This is the middle section of a square robot-arm joint with a 10 N m peak; it holds the motor, and the arm's brackets bolt to it. Measured back from its front face, on the joint's axis: two 4 × 9 × 4 mm rotor bearings fill 0 to 8 mm, a 35 mm stator with a 3 mm half-round key lies at 6 to 15 mm with windings, 32.6 mm across, from 4 mm, the rotor's hub turns round the bearings with a 13.5 mm bore from 5.5 to 9.5 mm, brackets take M3 screws at 8.5 mm, ±12 mm across all four sides, and the rear cover starts at 17.5 mm. In front is a 44 mm square gear case with a 34 mm H7 seat, which must be centred on the rotor; behind, a circuit board stands 1.5 mm off on M2 screws at ±17.3, ±10.6 mm, where the cover's inside corners have a 3.2 mm radius, and its sockets span 28 mm along one edge, which runs the ±17.3 mm way, 21 mm from the axis. Four M2.5 screws pass through at ±18 mm; 800 are needed a year, for dry use.

The gear case must sit true to the rotor, so the front spigot and the bearing seat decide the part. I mill it from 6061.

- **Centring:** the spigot is 33.99 mm, h7, and 1 mm high. The 9 mm H7 bearing seat is held within 0.02 mm of it. A 7.5 mm hole through the spigot leaves a lip that stops the bearings.
- **Motor:** a 35.06 mm bore leaves room for adhesive and ends at a shoulder 6 mm behind the front face. Beyond it, a 33 mm bore clears the windings. The key slot lies midway between two side threads.
- **Side threads:** beside the bore, at ±12 mm, there is 9.2 mm of metal, enough for 6 mm of thread and a 7 mm drilling.
- **Rear:** four round lands, 1.5 mm high, carry the board, and their flanks centre the cover. A low sill supports the sockets' edge.

CAD program (CadQuery, mm):

```python
"""Arm motor housing. z = 0 lies on the joint's output flange, 18.5 mm ahead of this part's front face; z runs forward, and the board's sockets lie toward +y."""

import cadquery as cq

PITCH = {2: 0.4, 2.5: 0.45, 3: 0.5, 4: 0.7}
CLEAR = {2: 2.2, 2.5: 2.7, 3: 3.4, 4: 4.5}
THREAD = 6
LEAD_IN = 0.3
SLIP = 0.04
BOND = 0.06
GAP = 1
CORNER = 5
SPIGOT, MOTOR_L, MOTOR_WALL = 1, 17.5, 1
SPIGOT_PLAY = 0.01
STACK_END = 15
STATOR_KEY = 180
ROTOR_BEARING = (4, 9, 4)
BOSS_D = 12
COVER_WALL = 1.5
COVER_POST = 4.2
LAND_R, LAND_H, SILL_W = 3.2, 1.5, 1.5
SOCKET_X, SOCKET_SINK = 7, 1

side, gear_l = 44, 17.5
ring = 34
stator, stack = 35, 9
case_at, mount, rows = 18, 12, (9, 27)
KEY_D = 3  # half-round keys on the ring gear and the stator

half = side / 2
split = -GAP - gear_l
seam = split - MOTOR_L
board_z = seam - LAND_H
stack_at = STACK_END - stack
mouth = half - SOCKET_SINK
lands = [(x * (half - COVER_WALL - LAND_R), y * (case_at - COVER_POST - LAND_R)) for x in (-1, 1) for y in (-1, 1)]
boss_end = split - 2 * ROTOR_BEARING[2]


def disc(d, z0, z1):
    return cq.Workplane("XY", origin=(0, 0, z0)).circle(d / 2).extrude(z1 - z0)


def rear(z):
    """A workplane that looks backward."""
    return cq.Workplane(cq.Plane((0, 0, z), (1, 0, 0), (0, 0, -1)))


def bore(part, face, d, depth, points=((0, 0),)):
    return part.copyWorkplane(face).pushPoints(points).hole(d, depth)


def seat(part, z, d, depth, lead=LEAD_IN):
    """A bore with a lead-in or countersink."""
    cone = cq.Solid.makeCone(d / 2 + lead, d / 2, lead, cq.Vector(0, 0, z))
    return bore(part, rear(z), d, depth).cut(cq.Workplane(obj=cone))


def tapped(part, face, points, d=3, depth=THREAD):
    """A blind thread, with the tap drill going on beyond it."""
    part = bore(part, face, d, depth, points)
    return bore(part, face, d - PITCH[d], depth + 1, points)


part = (
    cq.Workplane("XY", origin=(0, 0, seam))
    .box(side, side, MOTOR_L, centered=(True, True, False))
    .edges("|Z").fillet(CORNER)
    .faces("<Z or >Z").edges().chamfer(LEAD_IN)
)
spigot = disc(ring - SPIGOT_PLAY, split, split + SPIGOT).faces(">Z").edges().chamfer(LEAD_IN)
part = part.union(spigot)

# Four lands hold the driver off the housing, and centre the cover by its corners. The sill lies under the sockets.
supports = (
    cq.Workplane("XY", origin=(0, 0, board_z))
    .pushPoints(lands).circle(LAND_R - SLIP / 4)
    .moveTo(0, mouth - SILL_W / 2).rect(4 * SOCKET_X, SILL_W)
    .extrude(LAND_H)
    .cut(disc(stator + 4 * LEAD_IN, board_z, seam))
)
part = part.union(supports)

part = seat(part, seam, stator + BOND, MOTOR_L - stack_at)
part = bore(part, rear(seam), stator - 2, MOTOR_L - MOTOR_WALL)
part = (
    part.copyWorkplane(rear(seam))
    .rarray(2 * case_at, 2 * case_at, 2, 2)
    .hole(CLEAR[2.5], MOTOR_L)
)
part = (
    part.copyWorkplane(rear(seam))
    .polarArray(stator / 2, STATOR_KEY, 360, 1)
    .hole(KEY_D, MOTOR_L - stack_at)
)

part = part.union(disc(BOSS_D, boss_end, split))
part = seat(part, boss_end, ROTOR_BEARING[1], 2 * ROTOR_BEARING[2])
part = bore(part, rear(boss_end), 7.5, MOTOR_L)

part = tapped(part, rear(board_z), lands, 2, 5)
for x, y in ((1, 0), (0, 1), (-1, 0), (0, -1)):
    face = cq.Workplane(cq.Plane((x * half, y * half, -rows[1]), (-y, x, 0), (x, y, 0)))
    part = tapped(part, face, [(-mount, 0), (mount, 0)])

result = part
```
